This shaft carries a track's drive wheels outside a robot's hull and takes its torque from a hollow-shaft gearbox inside. Positions run outward from the hull wall's outer face. The gearbox hub, bored 25 with an 8 mm keyway, lies from -133 to -46. Two 30 x 62 x 16 bearings sit at -37 to -21 and 11 to 27. A 40 mm shaft seal lies at 32 to 39 and must survive the shaft being pushed in from outside. The wheels are a stack from 52 to 148, bored 30 with an 8 mm keyway, held by an end washer with an M10 screw. Torque is 85 N m, 150 at peak. The track then pulls 1,470 N at 100. Water and grit surround the outer end; 120 are needed yearly.

The seal's lip needs a hard land that doesn't rust, so I choose 420 stainless, bought quenched and tempered, and turn it from both ends. As bought it has only about 30 HRC, though, and a lip in grit wants 55. So the land under the seal must still be induction hardened to 55 HRC and plunge ground to 40 mm before the shaft is fitted; the bar must be the grade with 0.46% carbon, X46Cr13, which gets that hard.

A 40 mm collar in the middle does three jobs: the outer bearing stops against one side, the wheels against the other, and the seal runs between. A cone from 36.5 to 40 lets the lips ride up unhurt. A circlip groove holds the inner bearing.

The 25 mm end sees 16 × 150,000 / (π × 25³) = 49 MPa at peak, before the keyway's notch effect. At the outer bearing the track's pull bends the 30 mm section with 1,470 × 81 = 119 N m, or 45 MPa; track pre-tension comes on top.

Both key seats are milled 8 wide, 80 long and 4 deep, in line. The shaft ends at 147, 1 inside the stack, so the washer clamps the wheels.

The model, in OpenSCAD:

```openscad
// Drive shaft along Z, which points outward. The hull wall's outer face is at z = HULL_X = 245; only DRIVE_BEARING_ZS counts from that face.

$fn = 96;
eps = 0.01;

SHAFT_D = 30;
SHAFT_GEAR_D = 25;
SHAFT_SEAL_D = 40;
SHAFT_XS = [112, 202, 272, 297, 392];  // inner end, bearing seat, collar, wheel seat, outer end
SEAL_LEAD = [36.5, 4.5];  // the cone on which the seal's lips ride up the collar: its small end and its length
SHAFT_KEY_XS = [156, 343];
SHAFT_KEY = [8, 7, 80];  // DIN 6885 A
DRIVE_BEARING_ZS = [-37, 11];
HULL_X = 245;
PITCH = 1.5;  // M10

start = SHAFT_XS[0];
seat = SHAFT_XS[1];
collar = SHAFT_XS[2];
wheels = SHAFT_XS[3];
end = SHAFT_XS[4];
slip = SHAFT_D - 0.04;

// The point at a distance from one point towards another.
function toward(here, side, distance) =
    here + distance * (side - here) / norm(side - here);

// Four corners of a half section, for a groove in a face of diameter d.
function groove(d, root, start, width) =
    [[d, start], [root, start], [root, start + width], [d, start + width]];

// The section of a round piece about Z, from [diameter, z]; a corner's third number is its chamfer.
module half_section(corners) {
    n = len(corners);
    plain = [for (c = corners) [c[0] / 2, c[1]]];
    polygon([
        for (k = [0 : n - 1])
            each len(corners[k]) > 2
                ? [for (side = [plain[(k + n - 1) % n], plain[(k + 1) % n]])
                      toward(plain[k], side, corners[k][2])]
                : [plain[k]]
    ]);
}

// A bore down from z = 0.
module bored(d, depth) {
    translate([0, 0, -depth])
        cylinder(d = d, h = depth + eps);
}

// A blind thread; its core hole runs three pitches further.
module tapped(d, depth) {
    bored(d, depth);
    bored(d - PITCH, depth + 3 * PITCH);
}

// A seat for a round-ended key in the +X side of a shaft along Z, at spot = [radius, z].
module keyseat(key, depth, spot) {
    translate([spot[0] - depth, 0, spot[1]])
        rotate([90, 0, 90])
            linear_extrude(depth + 1)
                hull()
                    for (side = [-1, 1])
                        translate([0, side * (key[2] - key[0]) / 2])
                            circle(d = key[0]);
}

difference() {
    rotate_extrude()
        half_section([
            [0, start],
            [SHAFT_GEAR_D - 0.04, start, 1],
            [SHAFT_GEAR_D - 0.04, seat],
            [SHAFT_D, seat, 0.5],
            each groove(SHAFT_D, 28.6, HULL_X + DRIVE_BEARING_ZS[0] - 1.6, 1.6),
            [SHAFT_D, collar],
            [SEAL_LEAD[0], collar],
            [SHAFT_SEAL_D, collar + SEAL_LEAD[1]],
            [SHAFT_SEAL_D, wheels, 1],
            [slip, wheels],
            [slip, end, 1],
            [0, end]
        ]);
    keyseat(SHAFT_KEY, 4, [SHAFT_GEAR_D / 2, SHAFT_KEY_XS[0]]);
    keyseat(SHAFT_KEY, 4, [SHAFT_D / 2, SHAFT_KEY_XS[1]]);
    translate([0, 0, end])
        tapped(10, 23);
}
```
